Along each side of a tracked robot an upright panel closes the shell above the track and ties it to the chassis. In mm forward of the shell's rear edge and up from the floor, the sloping side panel above meets it from (2, 510) to (854, 510) and on to (1389, 555), the tail from (2, 510) to (41, 452), and the nose from (1389, 555) to (1373, 452). Four chassis bars, 19 mm square, end behind it with M6 threads at 317, 580, 843 and 1106 mm, all 459.5 mm up, and the rear one takes up to 480 N from the shell and its load, three times that in jolts. The track's top passes below at 432 mm. Warm air needs at least 2,500 mm² of outlet through each panel, and the yearly need is 300.

All the edges lie in one upright plane, so a flat laser-cut sheet is enough, with no bend; the same blank serves both sides. It is 1.9 mm DC01, which welds to the shell panels.

The lower edge is straight at 452 mm. That covers all but 2 mm of the bars' ends and keeps 20 mm above the track. Four 6.6 mm holes take the M6 screws. In a jolt the rear one carries about 1,440 N, which presses on the hole's edge with 1,440/(6 × 1.9) = 126 MPa, still within the sheet's strength.

For the air I cut 20 slots of 32 × 5 mm, 66 mm apart, in one row at 476 mm. Together they open about 3,090 mm². Many short slots leave wide bridges between them, so the panel stays stiff, and the row lies more than 10 mm above the screw holes.

The model, in build123d:

```python
"""Skirt. The shell's planes are set out with z up; the panel itself is drawn lying flat, with x forward from the shell's rear edge and y up from the floor."""

from build123d import *

SHEET = 1.9
P19 = 19.05
CLEAR = {3: 3.4, 4: 4.5, 5: 5.5, 6: 6.6, 8: 9, 10: 11, 12: 13.5, 16: 18}
HULL_TOP = 450
DECK = 690
SKIRT_Y, SKIRT_LOW, CREASE_Z, DECK_IN, DECK_HALF = 453, 452, 510, DECK - SHEET, 353
TAIL = [(41, SKIRT_LOW), (2, CREASE_Z), (2, 557), (41, DECK_IN)]
KINK = (870, 581)
NOSE_TOP = (1398, 615)
NOSE_LOW = (1373, SKIRT_LOW)
CREASE_X = 854
NOSE_CREASE_Z = 556
OUTRIGGERS_X = (317, 580, 843, 1106)
SLOTS, FIRST_SLOT, SLOT_PITCH, SLOT_Z, SLOT_SIZE = 20, 88, 66, 476, (32, 5)
Y = Vector(0, 1, 0)


def outline(*points):
    """A flat face from corners (x, y); a third size rounds that corner."""
    face = Face(Wire.make_polygon([(p[0], p[1], 0) for p in points]))
    for p in points:
        if len(p) > 2:
            face = face.fillet_2d(p[2], [face.vertices().sort_by_distance((p[0], p[1], 0))[0]])
    return face if face.normal_at().Z > 0 else -face


def holes(points, d):
    """Round holes in the sketch being drawn."""
    add([Pos(*p) * Face(Wire.make_circle(d / 2)) for p in points], mode=Mode.SUBTRACT)


def through(a, b, c):
    return Plane(Vector(a), z_dir=(Vector(b) - Vector(a)).cross(Vector(c) - Vector(a)))


def edge_on(a, b):
    """The plane that a side view shows as the line from a to b; its normal points to the left of that line."""
    return through((a[0], 0, a[1]), (b[0], 0, b[1]), (a[0], 1, a[1]))


def spot(plane, point):
    """The place on a plane that lies at (x, z)."""
    level = Vector(point[0], 0, point[1])
    return level + Y * ((plane.origin - level).dot(plane.z_dir) / plane.z_dir.Y)


def corner(a, b, c):
    parts = [q.z_dir.cross(r.z_dir) * p.origin.dot(p.z_dir) for p, q, r in ((a, b, c), (b, c, a), (c, a, b))]
    return (parts[0] + parts[1] + parts[2]) / a.z_dir.dot(b.z_dir.cross(c.z_dir))


SKIRT = through((0, SKIRT_Y, 0), (0, SKIRT_Y, 1), (1, SKIRT_Y, 0))
FLANK = through((0, SKIRT_Y, CREASE_Z), (0, DECK_HALF, DECK_IN), (1, SKIRT_Y, CREASE_Z))
FORE_FLANK = through((CREASE_X, SKIRT_Y, CREASE_Z), spot(FLANK, KINK), (NOSE_TOP[0], SKIRT_Y, NOSE_CREASE_Z))
NOSE = edge_on(NOSE_TOP, NOSE_LOW)
TAIL_CORNERS = [spot(SKIRT, TAIL[0])] + [spot(FLANK, p) for p in TAIL[1:]]
CREASE = Vector(CREASE_X, SKIRT_Y, CREASE_Z)
NOSE_CORNERS = [spot(FORE_FLANK, NOSE_TOP), corner(NOSE, FORE_FLANK, SKIRT), spot(SKIRT, NOSE_LOW)]

with BuildPart() as part:
    with BuildSketch():
        add(outline(*[(p.X, p.Z) for p in (*TAIL_CORNERS[:2], CREASE, *NOSE_CORNERS[1:])]))
        with Locations(*[(FIRST_SLOT + k * SLOT_PITCH, SLOT_Z) for k in range(SLOTS)]):
            SlotOverall(*SLOT_SIZE, mode=Mode.SUBTRACT)
        holes([(x, HULL_TOP + P19 / 2) for x in OUTRIGGERS_X], CLEAR[6])
    extrude(amount=SHEET)

result = part.part
```
